A survey aircraft's tail boom is a thin shell that needs its section held halfway along. Datum: thrust line, y left, z up.

- Shell inside: 82.4 mm wide at z = 0, top at z = 21.2, bottom at -11.2; sides lean in 3°, corner radii 8.2 above and 7.2 below.
- Seam tapes, 0.3 mm thick, line the shell for 8 mm each way from z = 0.
- Carbon strips, 10 × 1 mm, are bonded along the middle of top and bottom.
- An upright web, 1.5 mm thick, stands at y = 0, slotted from below up to z = 5.
- Two 3 mm control rods pass at y = ±11.7, z = 12.6. They swing by up to 0.7 mm and need a guide here against buckling.
- The tail pushes with 23 N, 290 mm further aft.
- -40 to +40 °C; 60 a year.

The job is to keep a thin shell in shape and two slender rods straight, at little mass. A flat plate does both, so I cut it by laser from 1.5 mm birch plywood.

The outline leaves 0.1 mm for glue inside the shell and steps in at the seam tapes. Notches 10.4 mm wide clear the carbon strips. A 1.7 mm slot, open at the top from z = 5, crosses the web's own slot, so the two lock square before bonding.

The rods run in 5.5 mm holes. That leaves 1.25 mm all round, more than their 0.7 mm swing, yet stops them from bowing far.

Between the guides and the sides the plate carries little, so two windows of 16.5 × 22.2 mm lighten it. They start 4 mm outside the guide holes and leave 5 mm of wood above and below, which keeps a firm rim against the shell.

The part in FreeCAD (millimetres):

```python
"""Middle former, drawn flat: from the thrust line the sketch's x runs left (the brief's y) and its y up (the brief's z); the thickness runs forward."""

import math
import FreeCAD as App
import Part
from FreeCAD import Vector

WALL = 0.8
PLY, RIB = 3, 1.5  # plywood of frames and trays, and of ribs and webs
GLUE = 0.1  # bond line
SLOT_PLAY = 0.2  # round a plywood tab
TAPE = 0.3  # aramid and glass tape
SEAM_LAP = 8
CAP_W = 10
CAP_T = 1
ARM_R = 8
ARM_TOP = 5
FRAME_FLOOR = 6.5
BALL_HALF = 2.6
GUIDE_HOLE = 5.5
POD_HALF, DECK, BELLY, DRAFT = 75, 28, 50, 3
FLAT_AFT, POD_AFT, BOOM_END = -162, -100, -640  # deck and belly are level from the first of these
POD = (POD_HALF, DECK, BELLY, 13, 24)
BOOM_ROWS = [(BOOM_END, 32, 15, 6, 6, 4), (-500, 37, 19, 8, 7, 6), (-400, 42, 22, 12, 9, 8), (-300, 50, 25, 24, 11, 12), (-200, 64, 27, 47, 12, 17),
             (FLAT_AFT, 69, DECK, BELLY, 12, 18), (POD_AFT, *POD)]
FORMERS = {"Front former": -270, "Middle former": -400, "Rear former": -520}  # aft faces
BOOM_MARGIN = 7
AVIONICS_Z = 1
TAIL_SERVO_X, TAIL_SERVO_Y = -74.5, 17
TAIL_X, TAIL_Y, TAIL_Z, ANHEDRAL = -702, 28, 14, 35.5
RUDDER_X = -23.5
RUDDER_SWEEP = 3.5
TORQUE_WIRE = 2.5
TORQUE_Y = (-4, 50)
CRANK_R = 14


def sin(a):
    return math.sin(math.radians(a))


def cos(a):
    return math.cos(math.radians(a))


def tan(a):
    return math.tan(math.radians(a))


TAIL = App.Placement(Vector(TAIL_X, TAIL_Y, TAIL_Z), App.Rotation(Vector(1, 0, 0), -ANHEDRAL))
RUDDER_IN_TAIL = App.Placement(Vector(RUDDER_X, 0, 0), App.Rotation(Vector(0, 0, 1), -RUDDER_SWEEP))
RUDDER = TAIL * RUDDER_IN_TAIL


def steps(a, b, count):
    return [a + (b - a) * k / count for k in range(count + 1)]


def eased(rows, x):
    """The sizes at x, on curves through the rows that never overshoot and run out level at both ends."""
    rates = [[(v - u) / (b[0] - a[0]) for u, v in zip(a[1:], b[1:])] for a, b in zip(rows, rows[1:])]
    level = [0] * len(rates[0])
    slopes = [level, *([2 * p * q / (p + q) if p * q > 0 else 0 for p, q in zip(a, b)] for a, b in zip(rates, rates[1:])), level]
    k = min(max(sum(r[0] <= x for r in rows) - 1, 0), len(rows) - 2)
    h = rows[k + 1][0] - rows[k][0]
    t = min(max((x - rows[k][0]) / h, 0), 1)
    return [(1 + 2 * t) * (1 - t) ** 2 * a + t * (1 - t) ** 2 * h * p + t * t * (3 - 2 * t) * b + t * t * (t - 1) * h * q
            for a, b, p, q in zip(rows[k][1:], rows[k + 1][1:], slopes[k], slopes[k + 1])]


def hull(x, side, inset=0.0):
    """Half width, height and corner radius of the upper (1) or lower (-1) shell at x, a depth of inset under its outside."""
    here, behind, ahead = (eased(BOOM_ROWS, x + d) for d in (0, -0.01, 0.01))
    k = 1 if side > 0 else 2
    wide, high = (inset * math.hypot(1, (ahead[i] - behind[i]) / 0.02) for i in (0, k))
    return here[0] - wide, here[k] - high, here[k + 2] - max(wide, high)


def arch(half, high, radius, side):
    """Half a section, from rim to rim: drafted sides, round corners and a flat crown."""
    y, z = half - (high - radius) * tan(DRAFT) - radius / cos(DRAFT), high - radius
    corner = [(y + radius * cos(a), z + radius * sin(a)) for a in (DRAFT, 45, 90)]
    left, right = ([Vector(s * u, side * v, 0) for u, v in ((half, 0), *corner)] for s in (1, -1))
    return [Part.LineSegment(left[0], left[1]).toShape(), Part.Arc(*left[1:]).toShape(), Part.LineSegment(left[3], right[3]).toShape(),
            Part.Arc(*right[:0:-1]).toShape(), Part.LineSegment(right[1], right[0]).toShape()]


def hull_face(x, inset):
    upper, lower = (arch(*hull(x, side, inset), side) for side in (1, -1))
    return Part.Face(Part.Wire(upper + lower[::-1]))


def point_along(edges, way):
    for edge in edges:
        if way <= edge.Length:
            return edge.valueAt(edge.getParameterByLength(way))
        way -= edge.Length


def seam_line(x, inset, lap=SEAM_LAP):
    """Points on the left side at x, a depth of inset under the outside, from a lap above the seam to a lap below it."""
    above, below = (arch(*hull(x, side, inset), side)[:3] for side in (1, -1))
    return [point_along(above, lap), *(point_along(below, way) for way in steps(0, lap, 4))]


def frame_outline(x, capped=()):
    """A bulkhead or former, relieved for both seam tapes and for the boom's caps on these sides."""
    line = seam_line(x, WALL + 2 * GLUE + TAPE, SEAM_LAP + 1)
    low = line[-1].y - 5
    points = [*line, Vector(line[-1].x + 5, low, 0), Vector(POD_HALF + 5, low, 0), Vector(POD_HALF + 5, line[0].y, 0), line[0]]
    relief = Part.Face(Part.makePolygon(points)).extrude(Vector(0, 0, RIB))
    cuts = [relief, relief.mirror(Vector(0, 0, 0), Vector(1, 0, 0))]
    width = CAP_W + 2 * SLOT_PLAY
    for side in capped:
        middle = side * (hull(x, side, WALL + 2 * GLUE + CAP_T)[1] + 5)
        cuts.append(Part.makeBox(width, 10, RIB, Vector(-width / 2, middle - 5, 0)))
    return hull_face(x, WALL + GLUE).extrude(Vector(0, 0, RIB)).cut(cuts)


TAIL_SERVO = App.Placement(Vector(TAIL_SERVO_X, TAIL_SERVO_Y, AVIONICS_Z + PLY + FRAME_FLOOR), App.Rotation(Vector(1, 0, 0), 90))
TAIL_ARM = TAIL_SERVO * App.Placement(Vector(0, 0, 0), App.Rotation(Vector(0, 0, 1), 90))
CRANK_T = 0.4 * TORQUE_WIRE
BALLS = [TAIL_ARM.multVec(Vector(ARM_R, 0, ARM_TOP + BALL_HALF)),
         RUDDER.multVec(Vector(0, TORQUE_Y[0] - CRANK_T / 2 - BALL_HALF, -CRANK_R))]


def boom_inside(x, side, depth=0.0):
    """Height of the deck's (1) or belly's (-1) bond line at x, or of a face so much further in."""
    return side * hull(x, side, WALL + GLUE + depth)[1]


def boom_middle(x):
    return (boom_inside(x, 1) + boom_inside(x, -1)) / 2


x = FORMERS["Middle former"]

a, b = BALLS
rod = a + (b - a) * ((x - a.x) / (b.x - a.x))
inner, outer, high = rod.y + GUIDE_HOLE / 2 + 4, hull(x, 1)[0] - BOOM_MARGIN, 2 * (boom_inside(x, 1) - boom_middle(x)) - 10

guides = [Part.makeCylinder(GUIDE_HOLE / 2, RIB, Vector(s * rod.y, rod.z, 0)) for s in (1, -1)]
slot = Part.makeBox(RIB + SLOT_PLAY, BELLY, RIB, Vector(-(RIB + SLOT_PLAY) / 2, boom_middle(x), 0))
window = Part.makeBox(outer - inner, high, RIB, Vector(inner, boom_middle(x) - high / 2, 0))
window = window.makeFillet(min(outer - inner, high) / 2 - 0.5, [e for e in window.Edges if e.BoundBox.ZLength > RIB / 2])
windows = [window, window.mirror(Vector(0, 0, 0), Vector(1, 0, 0))]

result = frame_outline(x, (1, -1)).cut([*guides, slot, *windows]).removeSplitter()
Part.show(result)
```
